A sailboat's sheet winch is driven by a car window-lift motor, whose steel pinion has 10 teeth of module 2, 20° pressure angle, profile shift +0.4 and a 13 mm face. We need the gear that it drives, on a shaft 40 mm away, turning three times slower at about 20 rpm. The gear isn't fixed to the shaft: a friction clutch grips it between two linings, 38 mm outside, 26 inside and 2 thick, and it must turn on the clutch's 26 mm journal when the clutch slips at 12 N m. One lining is backed by a 38 mm flange, 3 mm thick. The linings must stay free of grease. Salt-damp air below deck; one a year.

Ten teeth and 3:1 give 30 teeth, and 40 mm is then the standard centre distance. The pinion's +0.4 shift must therefore be met with −0.4 here. The teeth are thinned by 0.15 mm for backlash.

At 12 N m the teeth carry 12 / 0.03 = 400 N. On a 10 mm face that is roughly 400 / (10 × 2 × 0.3) = 67 MPa, about where acetal yields, and plastic would also creep under the clutch's springs. So the gear is 7075-T6, turned, bored and hobbed. It is then hard-anodised, and a dry film on the teeth replaces grease.

The linings grip a 6 mm web. A recess 40 mm across and 4 mm deep takes one lining and part of its flange, so the teeth keep their full face without lengthening the clutch. The 26.06 mm bore turns freely on the journal.

The model, in build123d:

```python
"""Winch gear. Its web is gripped between the linings of the slip clutch, so its teeth take a dry film and no grease."""

import math
from build123d import *

MODULE = 2
PRESSURE_ANGLE = 20
GEAR_TEETH = 30
GEAR_SHIFT = -0.4
BACKLASH = 0.15
GEAR_FACE = 10
GEAR_WEB = 6
SLIP_D = 38
SLIP_BUSH = 26


def rad(degrees):
    return math.radians(degrees)


Z = Vector(0, 0, 1)
BOTTOM = (Align.CENTER, Align.CENTER, Align.MIN)
SIDES = (-1, 1)


def spur_gear(teeth, shift):
    """Involute teeth, one of them on the x axis, with round roots."""
    angle, pitch = rad(PRESSURE_ANGLE), MODULE * teeth / 2
    base, tip, root = pitch * math.cos(angle), pitch + MODULE * (1 + shift), pitch - MODULE * (1.25 - shift)

    def flank(r, side):
        roll = math.acos(min(base / r, 1))
        half = (math.pi / 2 + 2 * shift * math.tan(angle) - BACKLASH / MODULE) / teeth + math.tan(angle) - angle - math.tan(roll) + roll
        return Vector(r * math.cos(half), side * r * math.sin(half))
    radii = [base + (tip - base) * (k / 5) ** 2 for k in range(6)]
    with BuildSketch() as tooth:
        with BuildLine():
            for s in SIDES:
                Spline([flank(r, s) for r in radii])
            ThreePointArc(flank(tip, -1), (tip, 0), flank(tip, 1))
            Polyline(flank(base, 1), flank(root - 1, 1), flank(root - 1, -1), flank(base, -1))
        make_face()
    with BuildSketch() as gear:
        Circle(root)
        with PolarLocations(0, teeth):
            add(tooth.sketch)
        fillet([v for v in gear.vertices() if abs(Vector(v).length - root) < 0.01], 0.46 * MODULE)
    return gear.sketch


with BuildPart() as gear:
    extrude(spur_gear(GEAR_TEETH, GEAR_SHIFT), GEAR_FACE, dir=Z)
    Cylinder(SLIP_D / 2 + 1, GEAR_FACE - GEAR_WEB, align=BOTTOM, mode=Mode.SUBTRACT)
    Hole(SLIP_BUSH / 2 + 0.03)

result = gear.part
```
